- The part joins the two side cheeks of a crane's fork and turns on an upright shaft.
- Datum: bottom face, on the pan axis.
- Shaft: two bearings, 25 × 47 × 12 mm, in a stack 52 mm high, with their inner rings held 28 mm apart by a 32 mm sleeve.
- Cheeks: inner faces 74 mm apart, each with four M8 screws at 10 and 30 mm either side of the axis, 26 mm up.
- Tilt axis: 214 mm up. A brake arc sweeps round it at 160 mm radius.
- The boom's underside is 54 mm below the tilt axis. It must be stopped at 60 degrees of tilt.
- A brake collar hangs below on two M6 screws, 33 mm from the axis toward the boom's tail and 24 mm to each side.
- Loads: 1.6 kN down, 210 Nm of rocking.
- 150 a year.

This is a solid block with accurate bores, and 150 a year doesn't pay for a casting tool, so I mill it from aluminium 6061 and anodise it. It is 74 mm wide to suit the cheeks, 84 mm long and 52 mm high, the height of the bearing stack. Its top is 162 mm below the tilt axis and clears the brake arc by 2 mm.

The bearings sit in 12 mm deep seats at the two ends. Their centres are 40 mm apart, so 210 Nm puts about 5.3 kN on each. A 41 mm bore between them leaves shoulders 28 mm apart, matching the sleeve, and clears it.

The top edges are cut to 60 degrees, starting 31 mm from the axis. The raised boom lands flat on this bevel instead of on a corner, so no separate stop is needed. The M8 threads are 14 mm deep, 1.75 times their diameter.

CAD program (CadQuery, mm):

```python
"""Fork base."""

from math import cos, radians, sin, tan
import cadquery as cq

SIDES = (-1, 1)
PITCH = {5: 0.8, 6: 1, 8: 1.25, 10: 1.5, 12: 1.75}
TILT_STOP = 60
PAN_BEARING = (25, 32, 47, 12)
BASE_L, FORK_W, BASE_H, BASE_BORE, BASE_DROP = 84, 74, 52, 41, 162
BASE_SCREW_X = (-30, -10, 10, 30)
CLAMP_SCREWS = [(33, side * 24) for side in SIDES]
BOOM_H = 90
AXIS_RISE = 9  # height of the tilt axis above the boom's centre line
TOP = BOOM_H / 2


def tapped(plane, points, d, depth, way=1):
    """Tapped holes to cut: the thread and, deeper by two pitches, its core; way is the sign along the plane's normal."""
    pitch = PITCH[d]
    thread = plane.pushPoints(points).circle(d / 2).extrude(way * depth)
    core = plane.pushPoints(points).circle((d - pitch) / 2).extrude(way * (depth + 2 * pitch))
    return thread.union(core)


STOP_X = (BASE_DROP * cos(radians(TILT_STOP)) - TOP - AXIS_RISE) / sin(radians(TILT_STOP))
STOP_DEPTH = (BASE_L / 2 - STOP_X) * tan(radians(TILT_STOP))

base = (
    cq.Workplane("XZ")
    .polyline([
        (-BASE_L / 2, 0),
        (BASE_L / 2, 0),
        (BASE_L / 2, BASE_H - STOP_DEPTH),
        (STOP_X, BASE_H),
        (-STOP_X, BASE_H),
        (-BASE_L / 2, BASE_H - STOP_DEPTH),
    ])
    .close()
    .extrude(FORK_W / 2, both=True)
)

base = base.cut(cq.Workplane("XY").circle(BASE_BORE / 2).extrude(BASE_H))
for z, way in ((BASE_H, -1), (0, 1)):
    seat = cq.Workplane("XY", origin=(0, 0, z)).circle((PAN_BEARING[2] - 0.02) / 2).extrude(way * PAN_BEARING[3])  # 47 N7
    base = base.cut(seat)

for side in SIDES:
    flank = cq.Workplane("XZ", origin=(0, side * FORK_W / 2, BASE_H / 2))
    base = base.cut(tapped(flank, [(x, 0) for x in BASE_SCREW_X], 8, 14, side))
base = base.cut(tapped(cq.Workplane("XY"), CLAMP_SCREWS, 6, 14))

result = base
```
